A bought polyurethane tread, 150 mm outside, 120 mm in the bore and 50 mm wide, has to be carried on a reducer's output flange. Your part is what lies between.

The flange follows ISO 9409-1-40-4-M6: 50 mm outside, used as the centring, with four M6 threads 11 mm deep on a 40 mm circle. Take its end face as datum. The tread runs from 3 mm inboard of it to 47 mm outboard, and will be bonded on.

For a tyre change the wheel moves outward and then drops down; only 5 mm is free beside it. The screws are reached from outside.

It drives an indoor vehicle: 32 N·m at peak, 533 N upward and 267 N sideways at the tread. It must run true. Number needed: 60 a year.

Only 5 mm of side room means a shallow centring. A 50 mm recess, 3 mm deep, fits over the flange, so the wheel is free after 3 mm and can drop.

The body is turned from 6061-T6. A 12 mm web lies on the flange's end face, and an M6 x 20 screw through it leaves 8 mm in the thread. Peak torque asks 32 / 0.020 / 4 = 400 N of each screw's place, which clamping friction can hold. Outside the web a 104 mm well is left open. It takes the screw heads, lets a key in from outside and brings the hub down to about 0.7 kg.

The rim is 119.85 mm across, 0.15 less than the tread's bore, which leaves a film for the bond. Its wall is almost 8 mm.

Rim and well are turned first. The hub is then held by that rim in soft jaws for the recess and its face, so tread and flange share one axis. Anodising is masked where the tread is bonded.

The model, in CadQuery:

```python
"""Wheel hub."""

import math
import cadquery as cq

CLEAR = {3: 3.4, 4: 4.5, 5: 5.5, 6: 6.6, 8: 9}  # clearance holes by thread
WHEEL_W = 50
RIM_D = 120
RIM_BORE = 104
HUB_WEB = 12
OUTPUT_D, OUTPUT_PCD, HUB_PILOT, HUB_CENTRE_D = 50, 40, 3, 20  # ISO 9409-1-40-4-M6; a wheel leaves its pilot within the 5 mm beside it, and then drops down
RIM_FIT = RIM_D - 0.15


def lathe(*points):
    """Revolves a half section of (radius, z) about z."""
    return cq.Workplane("XZ").polyline(points).close().revolve(360, (0, 0, 0), (0, 1, 0))


def ring_of(d, count, start=0):
    return [(d / 2 * math.cos(a), d / 2 * math.sin(a)) for k in range(count) for a in [math.radians(start + k * 360 / count)]]


WHEEL_BOLTS = ring_of(OUTPUT_PCD, 4, 45)

r, well, pilot, z0, z1 = RIM_FIT / 2, RIM_BORE / 2, OUTPUT_D / 2, -HUB_PILOT, WHEEL_W - HUB_PILOT
part = lathe((HUB_CENTRE_D / 2, 0), (pilot, 0), (pilot, z0 + 0.5), (pilot + 0.5, z0), (r, z0), (r, z1 - 1), (r - 1, z1), (well, z1), (well, HUB_WEB), (HUB_CENTRE_D / 2, HUB_WEB))  # pilot H7
holes = cq.Workplane("XY").pushPoints(WHEEL_BOLTS).circle(CLEAR[6] / 2).extrude(HUB_WEB)

result = part.cut(holes)
```
